A video microscope's tube is clamped near its lower end, and its camera sits on top, on a screw thread. The camera must not turn on that thread or swing when its cable is touched. Design the piece that ties it to the carriage plate.

- The plate's front face is 23 mm behind the optical axis. It has M3 threads in two rows 22 mm apart, 11 mm either side of the axis.
- The camera's flat back is 17.5 mm behind the axis and 35 mm wide. Its two M3 threads lie 115 mm above the lower row, 10 mm either side.
- A focus knob turns behind; its front is 31.5 mm behind the axis.
- The tube, up to 29 mm across, passes in front.
- Cable pull: 5 N, where the cable leaves its plug, 57 mm above the camera's threads. Ten a year.

The gap between plate and camera is 23 − 17.5 = 5.5 mm, and that is the bar's thickness. A flat bar of exactly this size puts the camera on the axis without shims. It passes 8.5 mm in front of the knob and 3 mm behind the widest part of the tube.

It is milled from 6061-T6, 35 mm wide like the camera and 139 mm long, with 3 mm corners. Four screws hold it to the plate and two hold the camera. The pair at the camera, 20 mm apart, stops it from turning on its thread.

The bar alone would give 0.08 mm at the camera's screws under 5 N, over 93 mm of free length: 0.04 mm from the force, and as much again from its moment, as the cable pulls 57 mm higher. The tube is stiffer and sets the axis; the bar only steadies it. The 3.4 mm clearance holes let the bar settle to the tube sideways and in height before the screws are tightened; front to back they give no play, and the bar's thickness must match the gap. It is anodised black.

CAD program (OpenSCAD, mm):

```openscad
/*
Camera bar. Steadies the microscope's camera from the front of the plate; the tube and its clamp set the axis.

The bar's back is z = 0, on the plate's front face; z points forward to the optical axis, which is at x = 0, z = 23.
y points up, and the lower row of plate screws is at y = 34.
*/

$fn = 96;
eps = 0.01;

CLEARANCE_3 = 3.4;
HEAD_PLATE_Y = 24;
OPTIC_Y = -35;
CARRIAGE_FACE = 28;
CAMERA_PLATE_T = 8;
CAMERA_PLATE_FACE = CARRIAGE_FACE + CAMERA_PLATE_T;
OPTIC_Z = HEAD_PLATE_Y - OPTIC_Y;
CAMERA_W = 35;
CAMERA_Y = 149;
CAMERA_SCREW_X = 10;
SEAT_T = OPTIC_Z - CAMERA_W / 2 - CAMERA_PLATE_FACE;
BAR_SCREWS = [for (x = [-11, 11], y = [34, 56]) [x, y]];
CAMERA_SCREWS = [for (x = [-CAMERA_SCREW_X, CAMERA_SCREW_X]) [x, CAMERA_Y]];

low = BAR_SCREWS[0][1] - 8;
high = CAMERA_Y + 16;

// A boss or pocket with round corners.
module pad(w, d, r, h) {
    linear_extrude(h)
        offset(r)
            square([w - 2 * r, d - 2 * r], center = true);
}

module drilled(d, depth) {
    translate([0, 0, -depth - eps])
        cylinder(d = d, h = depth + 2 * eps);
}

difference() {
    translate([0, (low + high) / 2, 0])
        pad(CAMERA_W, high - low, 3, SEAT_T);

    for (spot = concat(BAR_SCREWS, CAMERA_SCREWS))
        translate([spot[0], spot[1], SEAT_T])
            drilled(CLEARANCE_3, SEAT_T);
}
```
